- Carries one end of a footrest bar on a floor member of a stand, and can be released by hand. Two per stand, 1,200 a year.
- Datum: the centre line of the floor member's flat top face. The member is 40 mm wide and its top edges are rounded 4 mm.
- Bar: 25 mm round, square-ended. Its end face is 28 mm inward of the datum and its axis 23 mm above the top face.
- An M6 thread on the datum line takes a hand knob, 20 mm across, with a 12 mm steel collar that presses on the bracket.
- The distance between the two floor members can be 3 mm out.
- Load: up to 1,000 N downward at the bar's end, when someone steps there.
- Shoes and cleaning cloths touch it.

The bar ends 8 mm clear of the floor member's side, so the load hangs over the edge. From the end of the flat top to the bar's end is 12 mm, and 1,000 N there makes 12 Nm. An 80 mm long bracket in 3 mm S235 sheet takes that at about 100 MPa.

One bend makes the whole part: a flat seat that reaches to the member's outer face, and an upright ear for the bar. The inside radius is 3 mm, one thickness. The ear is flat from 6 mm up, so 4.5 mm remains under the bar for a fillet weld. Its top is an 18 mm radius round the bar's axis.

The slot is 7 mm wide for the M6 stud and 10 mm long along the bar, so each bracket can shift 2 mm either way. The 12 mm collar bridges its width. The outer corners are rounded 2 mm. It is laser cut, bent, tumbled and, after welding, powder coated.

CAD program (CadQuery, mm):

```python
"""Footrest bracket. The ear's inner face is at x = 0, the seat at z = 0."""

from math import acos, atan2, cos, sin
import cadquery as cq

TUBE = 40
WIDTH = 1380
BAR_L = 1284
BAR_RISE = 23
BRACKET_T = 3
BRACKET_L = 80
BEND_R = 3
EAR_R = 18
BRACKET_CORNER = 2
KNOB_SLOT_W = 7  # clearance for M6
KNOB_SLOT_L = 10  # along the bar, to take up error in the distance between the floor members
SIDE_X = (WIDTH - TUBE) / 2
BRACKET_W = (WIDTH - BAR_L) / 2
KNOB_X = SIDE_X - BAR_L / 2  # from the ear's inner face


def ear_outline():
    """The ear above its bend: two slopes that run into an arc round the bar."""
    root = BEND_R + BRACKET_T
    reach = cq.Vector(BRACKET_L / 2, root - BAR_RISE)
    turn = acos(EAR_R / reach.Length) + atan2(reach.y, reach.x)
    y, z = EAR_R * cos(turn), BAR_RISE + EAR_R * sin(turn)
    return [(BRACKET_L / 2, root), (y, z), (0, BAR_RISE + EAR_R), (-y, z), (-BRACKET_L / 2, root)]


root, slope_top, crown, slope_top_2, root_2 = ear_outline()
bend = BEND_R + BRACKET_T

outline = (
    cq.Workplane("YZ")
    .moveTo(*slope_top_2)
    .lineTo(*root_2)
    .lineTo(root_2[0], 0)
    .lineTo(root[0], 0)
    .lineTo(*root)
    .lineTo(*slope_top)
    .threePointArc(crown, slope_top_2)
    .close()
    .extrude(BRACKET_W)
)
knob_slot = (
    cq.Workplane("XY")
    .center(KNOB_X, 0)
    .slot2D(KNOB_SLOT_L, KNOB_SLOT_W)
    .extrude(BRACKET_T)
)

result = (
    cq.Workplane("XZ")
    .moveTo(BRACKET_W, 0)
    .lineTo(bend, 0)
    .tangentArcPoint((0, bend), relative=False)
    .lineTo(0, crown[1])
    .lineTo(BRACKET_T, crown[1])
    .lineTo(BRACKET_T, bend)
    .tangentArcPoint((bend, BRACKET_T), relative=False)
    .lineTo(BRACKET_W, BRACKET_T)
    .close()
    .extrude(BRACKET_L / 2, both=True)
    .intersect(outline)
    .edges("|Z and >X")
    .fillet(BRACKET_CORNER)
    .cut(knob_slot)
)
```
